Two nested transformer coils, low voltage inside and 10 kV outside, rest on four of these and are pressed down by four more. Radii are from the axis of the coils' rounded end; the block lies along a radius.

- Coils: inner one from radius 76 to 103, outer one from 134 to 166. Keep them apart; each may be off by 2.
- A limp barrier, 2 thick, stands between them at radius 117 to 119 and needs guiding.
- The coils' ends are 32 above the steel beam below. A cushion, 5 thick and squeezed by 0.5, lies on the block.
- Below, a 10 mm dowel at radius 126 stands 13 out of the beam. Above, a screw presses there through a disc 26 across and 4 thick.
- The core reaches out to radius 104, only 1 behind the block's back. A coil stack may be 5 too high.
- Load 1.5 kN; up to 155 °C; insulating.
- 14,400 a year.

It must insulate, carry 1.5 kN hot and locate three things at once. Filled epoxy gelled under pressure does that in one moulding, and the number pays for the moulds.

The body is 98 x 40 x 27.5, which with the squeezed cushion fills the 32. Two ribs, 14 high, enter the gap between the coils. They leave 2 to each coil at the root. Their 12° taper opens this to 5 at the tip, so an off-centre coil is led in. Between the ribs a slot of 3.2 holds the barrier and flares to 9 at its mouth.

The back is stepped by 6 out to radius 107, past the core's edge. That gives 7 of clearance, so a stack 5 too high still leaves 2.

One seat serves both uses: a hole of 10.3 for the dowel, and round it a recess of 26.3, 3 deep, for the disc. The disc stands 1 proud and presses with about 3 MPa. The mould parts at the coil face, and the body has 1° of draft.

The model, in CadQuery:

```python
"""Support block. Lies along a coil's radius (x); its rib stands between LV and HV coil and is slotted for the barrier."""

import cadquery as cq

LV_R = 76
LV_GROUP = 9
LV_DUCT = 8
LV_BUILD = 2 * LV_GROUP + LV_DUCT
WRAP_T = 1
LV_OUT = LV_R + LV_BUILD + WRAP_T
BARRIER_R = 117
BARRIER_T = 2
BARRIER_PLAY = 0.6
HV_BORE = 134
BLOCK_W, BLOCK_H, BLOCK_END, BLOCK_SEAT, BLOCK_R, BLOCK_DRAFT = 40, 27.5, 174, 126, 3, 1
RELIEF_H, RELIEF_TO, RELIEF_RAMP = 6, 107, 2  # the block's back is stepped where it passes the yoke, so that a coil's stack may come out 5 too high
RIB_W, RIB_H, RIB_R, RIB_TAPER, COIL_PLAY = 24, 14, 4, 12, 2  # wound coils vary by the play; the taper leads them in from 3 further off
RIB_FROM, RIB_TO = LV_OUT + COIL_PLAY, HV_BORE - COIL_PLAY  # the rib sets the least gap between the coils
SLOT_FROM, SLOT_TO = BARRIER_R - BARRIER_PLAY, BARRIER_R + BARRIER_T + BARRIER_PLAY  # flares to 9 at its mouth, and draws the limp barrier into shape
SEAT_PLAY, DOWEL_HOLE_L = 0.3, 16
DISC_D = 26
DISC_T = 4
DISC_PROUD = 1
DOWEL_D = 10


def rounded_rect(length, width, radius):
    return cq.Sketch().rect(length, width).vertices().fillet(radius)


block = (
    cq.Workplane("XY", origin=((LV_R + BLOCK_END) / 2, 0, BLOCK_H))
    .placeSketch(rounded_rect(BLOCK_END - LV_R, BLOCK_W, BLOCK_R))
    .extrude(-BLOCK_H, taper=BLOCK_DRAFT)
)

relief = (
    cq.Workplane("XZ")
    .polyline([(LV_R, 0), (RELIEF_TO + RELIEF_RAMP, 0), (RELIEF_TO, RELIEF_H), (LV_R, RELIEF_H)])
    .close()
    .extrude(BLOCK_W / 2, both=True)
)
block = block.cut(relief)

for start, end in ((RIB_FROM, SLOT_FROM), (SLOT_TO, RIB_TO)):
    rib = (
        cq.Workplane("XY", origin=((start + end) / 2, 0, BLOCK_H))
        .placeSketch(rounded_rect(end - start, RIB_W, RIB_R))
        .extrude(RIB_H, taper=RIB_TAPER)
    )
    block = block.union(rib)

result = (
    block.faces("<Z")
    .workplane(origin=(BLOCK_SEAT, 0, 0))
    .cboreHole(DOWEL_D + SEAT_PLAY, DISC_D + SEAT_PLAY, DISC_T - DISC_PROUD, DOWEL_HOLE_L)  # dowel below, pressure disc above
)
```
